Two million of these covers a year go on clear 96-well culture plates, to keep dust out while incubator gas gets in. Datum: the plate's top plane and centre; sizes in mm.

- Plate body: 123.7 × 81.7 at the top, 124 × 82 at the shoulder 8.25 below. Its rear left corner is cut 5.5 at 45°; the lid must fit only that way.
- Plate rim: flat top 1.0 wide, its inner edge at y = ±39.56.
- Wells: 12 × 8 at 9 pitch, centred; mouths 6.6 and rims 8.2 across, level with the datum; the deck between them is 0.6 lower. Condensate must not cross between wells.
- The next plate stacks on top without sliding. Its foot is 125.2 × 82.9 inside, with ten lugs 1 above the foot that reach in to y = ±38.8 and x = ±58.5. Load 8 N.
- Lifts off with under 0.5 N; spun in place at 3000 × g.
- Clear; irradiated at 25–40 kGy.

Gas has to get in, so the lid cannot sit on the rim all round. Instead 24 small pads carry it, 1.4 mm high and spread round all four sides. They reach about 2 mm in from the skirt, and so stay on the rim when the lid is pushed aside. The 8 N stack load then gives about 0.4 MPa.

The skirt clears the body by 0.43 mm a side and ends 1.75 mm above the shoulder, to let air in. Its cut corner follows the plate's, so the lid seats one way.

Under the panel, a ring over each well holds that well's condensate. Each ring's wall is 0.7 mm thick at the root, to limit sink marks, and stops 0.5 mm above the rims.

On top, a ridge 1 mm high fits inside the next plate's foot and carries its lugs.

Injection moulded in clear medical polystyrene, the lid weighs 0.17 N. At 3000 × g that is 510 N. Four pads, one near each corner, would meet the rim on only 3 mm² and take about 170 MPa, and polystyrene stands about 90 MPa. The 24 pads meet it on 18 mm², which brings the stress down to about 30 MPa.

The panel alone is too weak as well: 1.1 mm thick over an 80 mm span, it would sag past the rings' 0.5 mm gap by about 100 × g. The rings would then come down between the well rims, where condensate can cross. So the lid also has pins under the panel, 1.9 mm long, one midway between every four wells except at the gate in the centre. They are 0.7 mm thick at the root, like the rings, to limit sink marks. They end 0.1 mm above the deck and stop the sag there; the 76 of them would take even the whole 510 N at about 21 MPa. The lid still needs a spin test.

CAD program (CadQuery, mm):

```python
"""Lid, the way up it is worn; z = 0 is the skirt's lower edge, 6.5 below the plate's top."""

import math
import cadquery as cq

WALL, LID_WALL = 1.3, 1.1  # the plate's wall and the lid's
DRAFT = 1
EDGE_R = 0.3
INNER_R = 0.6
LEAD_IN = 0.5  # chamfer in the lid's mouth
DIMPLE_D = 2.8
DIMPLE_FLOOR_D, DIMPLE_H = 1.8, 0.3
BASE_W = 85.48
BODY_L = 124
BODY_W = 82
KEY = 5.5
COLUMNS, ROWS, PITCH = 12, 8, 9
LID_GAP = 0.4  # a side, round the upper wall
LID_H, LID_R = 9, 1.5
SKIRT_DOWN = 6.5  # below the plate's top when the lid is on
RING_W, RING_DRAFT = 0.7, 6  # the rings are one pitch across, so that neighbours share a wall
RIDGE_W, RIDGE_H = 0.8, 1
PAD_W, PAD_X = 0.8, 58.5
PAD_L = WALL + 2 * LID_GAP  # in from the skirt, across the lid's play and the plate's rim
VENT_GAP = 0.5  # between rings and well rims
DECK_SINK = 0.6  # the plate's deck lies below the well rims
PIN_D, PIN_GAP = 0.7, 0.1  # at the root, and between pins and deck
STACK_GAP = 0.3  # a side, between the ridge and the flange of the plate above
CEILING = LID_H - LID_WALL
PAD_H = CEILING - SKIRT_DOWN
RING_H = PAD_H - VENT_GAP
PIN_H = PAD_H + DECK_SINK - PIN_GAP


def keyed_outline(offset, radius):
    """The upper wall's outline, moved outward by offset: a rounded rectangle without its A1 corner."""
    return (
        cq.Sketch()
        .rect(BODY_L + 2 * offset, BODY_W + 2 * offset)
        .vertices("<X and >Y")
        .chamfer(KEY + offset * (2 - math.sqrt(2)))
        .reset()
        .vertices()
        .fillet(radius)
        .reset()
    )


pad_y = BODY_W / 2 + LID_GAP - PAD_L / 2
end_pad_x = BODY_L / 2 + LID_GAP - PAD_L / 2
ridge_offset = (BASE_W - BODY_W) / 2 - WALL - STACK_GAP
ring_foot_w = RING_W - 2 * RING_H * math.tan(math.radians(RING_DRAFT))
ring = (
    cq.Workplane("XZ")
    .polyline(
        [
            (PITCH / 2 - ring_foot_w / 2, CEILING - RING_H),
            (PITCH / 2 + ring_foot_w / 2, CEILING - RING_H),
            (PITCH / 2 + RING_W / 2, CEILING),
            (PITCH / 2 - RING_W / 2, CEILING),
        ]
    )
    .close()
    .revolve(360, (0, 0), (0, 1))
)

# Panel and skirt, with its lead-in
cavity = (
    cq.Workplane("XY")
    .placeSketch(keyed_outline(LID_GAP, INNER_R))
    .extrude(CEILING, taper=DRAFT)
    .faces(">Z")
    .edges()
    .fillet(EDGE_R)
)
lid = (
    cq.Workplane("XY")
    .placeSketch(keyed_outline(LID_GAP + LID_WALL, LID_R))
    .extrude(LID_H, taper=DRAFT)
    .faces(">Z")
    .edges()
    .fillet(EDGE_R)
    .cut(cavity)
)
mouth = lid.faces("<Z").val().innerWires()
lid = lid.newObject(mouth).edges().chamfer(LEAD_IN)

# Gate dimple
dimple = cq.Workplane(obj=cq.Solid.makeCone(DIMPLE_FLOOR_D / 2, DIMPLE_D / 2, DIMPLE_H))
lid = lid.union(dimple.translate((0, 0, CEILING - DIMPLE_H)))
lid = lid.cut(dimple.translate((0, 0, LID_H - DIMPLE_H)))

# Stacking ridge: it enters the flange of the plate above
ridge = (
    cq.Workplane("XY", origin=(0, 0, LID_H))
    .placeSketch(keyed_outline(ridge_offset, LID_R))
    .extrude(RIDGE_H, taper=DRAFT)
    .faces(">Z")
    .edges()
    .fillet(EDGE_R)
)
recess = (
    cq.Workplane("XY", origin=(0, 0, LID_H + RIDGE_H))
    .placeSketch(keyed_outline(ridge_offset - RIDGE_W, LID_R - RIDGE_W))
    .extrude(-RIDGE_H, taper=DRAFT)
    .faces("<Z")
    .edges()
    .fillet(EDGE_R)
)
lid = lid.union(ridge).cut(recess)
# The dimple's rim is rounded too
lid = (
    lid.edges("%CIRCLE")
    .edges(cq.selectors.NearestToPointSelector((0, 0, LID_H)))
    .fillet(EDGE_R)
)

# 24 pads rest on the plate's rim, and air passes between them: 4 near the corners, 12 along the sides, 8 at the ends
pads = (
    cq.Workplane("XY", origin=(0, 0, CEILING))
    .pushPoints([(PAD_X, pad_y), (PAD_X, -pad_y), (-PAD_X, -pad_y), (KEY - PAD_X, pad_y)])
    .rect(PAD_W, PAD_L)
    .extrude(-PAD_H, taper=DRAFT)
)
side_pads = (
    cq.Workplane("XY", origin=(0, 0, CEILING))
    .rarray(2 * PITCH, 2 * pad_y, 6, 2)
    .rect(PAD_W, PAD_L)
    .extrude(-PAD_H, taper=DRAFT)
)
end_pads = (
    cq.Workplane("XY", origin=(0, 0, CEILING))
    .rarray(2 * end_pad_x, 2 * PITCH, 2, 4)
    .rect(PAD_L, PAD_W)
    .extrude(-PAD_H, taper=DRAFT)
)
lid = lid.union(pads).union(side_pads).union(end_pads)

# Condensation rings, one over each well
rings = (
    cq.Workplane("XY")
    .rarray(PITCH, PITCH, COLUMNS, ROWS)
    .eachpoint(lambda loc: ring.val().moved(loc))
)
lid = lid.union(rings)

# Pins midway between every four wells, except at the gate: they stop the panel's sag on the plate's deck
pin_tip_r = PIN_D / 2 - PIN_H * math.tan(math.radians(DRAFT))
pin = cq.Solid.makeCone(pin_tip_r, PIN_D / 2, PIN_H, cq.Vector(0, 0, CEILING - PIN_H))
pins = (
    cq.Workplane("XY")
    .pushPoints(
        [
            ((i - COLUMNS / 2) * PITCH, (j - ROWS / 2) * PITCH)
            for i in range(1, COLUMNS)
            for j in range(1, ROWS)
            if (i, j) != (COLUMNS / 2, ROWS / 2)
        ]
    )
    .eachpoint(lambda loc: pin.moved(loc))
)
lid = lid.union(pins)

result = lid
```
